This part is the foot of a wearable toe exerciser. It holds a shoe sole between two sides and carries the arch above the foot. Datum: midway between the sides, at clamp-rail height, 70 mm behind the toe hinge; x to the heel, z up.

- The sole's clamp faces lie at y = ±38.65. Wire loops are welded under each side at x = 7 to 63 and 71 to 127, where it must be straight and level.
- Two hollow arch legs, coped for a 12.7 mm tube, meet it at x = -12.1, y = ±45, z = -7. They lean 30° toward the toes and 26° outward, and welding closes them.
- The sides must be joined ahead of the sole, whose underside runs from x = -21, z = -27 to x = -53, z = 5. The floor is at z = -47.
- The rear ends, at x = 133, take press-in plugs 10.08 mm in diameter and 8 long.
- Load: 1.7 N m about the toe hinge, which the legs carry at x = -70, z = 46. The toe presses 33 mm or more from the hinge's axis, and the sole's front clamps, at x = 14 to 56, take it up.
- Indoor use, wiped clean; 200 a year.

One bent tube makes both sides and the link between them, without a weld at the front. I use 12.7 x 1.6 mm aluminium 6061-T6, powder coated. The toe presses with up to 51.5 N, and its lever to a front clamp at x = 56 is at most 167 mm. If one side took all 8.6 N m, its section of 138 mm³ would see about 62 MPa; beside a weld 6061 yields at about 105 MPa.

The rails run level, then drop by 30° for 60 mm to the front bar. The drop passes under the sole, and the leaning legs stand square on it, which keeps their copes simple. All bends have a radius of 25.4 mm, twice the tube's diameter. That stretches the tube's outside by about 25%, and T6 would crack. The tube must be bent as T4, over a mandrel, and aged to T6 before it is welded; T4 has little to spare either, so a trial bend comes first. At the knee the bend ends 6.8 mm either side of the corner, so the legs land on straight tube, and the foremost loops start just where the bend ends.

A 3 mm hole under each leg lets its air out during welding. The rear ends are reamed to 10 mm, 10 deep, which gives the plugs 0.08 mm of press. Each rail also has three 4 mm holes on its outer upper side.

CAD program (build123d, mm):

```python
"""Base tube. Its origin is the brief's datum; KNEE_X, RAIL_END and RAIL_HOLES count from the toe hinge, 70 ahead of it."""

from math import cos, radians, sin
from build123d import *

TUBE_D, TUBE_WALL, TUBE_BEND = 12.7, 1.6, 25.4
RAIL_Y = 45
RAIL_END = 203
KNEE_X, NOSE_LENGTH = 70, 60  # the rails drop from the knee to the loop under the forefoot
LEAN = 30  # of the dropped loop, and of the arch that stands square on it
RAIL_HOLE_D, RAIL_HOLES, RAIL_HOLE_ANGLE = 4, (91, 137, 183), 20
ARCH_FROM_KNEE = 14
LEG_KNEE = (29.6, 61)  # outward and upward from the rail
VENT_D = 3  # in the base tube under each leg, whose air escapes there while it is welded shut
PLUG_L = 8
PLUG_SEAT_D = 10


def polar(r, angle):
    return r * cos(radians(angle)), r * sin(radians(angle))


ALONG = Vector(cos(radians(LEAN)), 0, sin(radians(LEAN)))
UPWARD = Vector(-sin(radians(LEAN)), 0, cos(radians(LEAN)))
LOW = (Align.CENTER, Align.CENTER, Align.MIN)


def tube_section(path, d, wall=None):
    with BuildSketch(Plane(path @ 0, z_dir=path % 0)) as section:
        Circle(d / 2)
        if wall:
            Circle(d / 2 - wall, mode=Mode.SUBTRACT)
    return section.sketch


def base_corners():
    nose_x, nose_z = polar(-NOSE_LENGTH, LEAN)
    side = [(RAIL_END - KNEE_X, -RAIL_Y, 0), (0, -RAIL_Y, 0), (nose_x, -RAIL_Y, nose_z)]
    return side + [(x, -y, z) for x, y, z in reversed(side)]


def rail_holes(side):
    out, up = polar(1, RAIL_HOLE_ANGLE)
    return [Plane((x - KNEE_X, side * RAIL_Y, 0), z_dir=(0, side * out, up)) for x in RAIL_HOLES]


def leg_vent(side):
    """On the base tube's axis, pointing up that leg."""
    out, up = LEG_KNEE
    return Plane(Vector(0, side * RAIL_Y, 0) - ALONG * ARCH_FROM_KNEE, z_dir=Vector(0, side * out, 0) + UPWARD * up)


with BuildPart() as tube:
    with BuildLine() as path:
        FilletPolyline(*base_corners(), radius=TUBE_BEND)
    sweep(tube_section(path.wire(), TUBE_D, TUBE_WALL), path.wire())
    for side in (-1, 1):
        with Locations(*rail_holes(side)):
            Cylinder(RAIL_HOLE_D / 2, TUBE_D, align=LOW, mode=Mode.SUBTRACT)
        with Locations(leg_vent(side)):
            Cylinder(VENT_D / 2, TUBE_D, align=LOW, mode=Mode.SUBTRACT)
        with Locations(Plane((RAIL_END - KNEE_X, side * RAIL_Y, 0), z_dir=(-1, 0, 0))):
            Cylinder(PLUG_SEAT_D / 2, PLUG_L + 2, align=LOW, mode=Mode.SUBTRACT)

result = tube.part
```
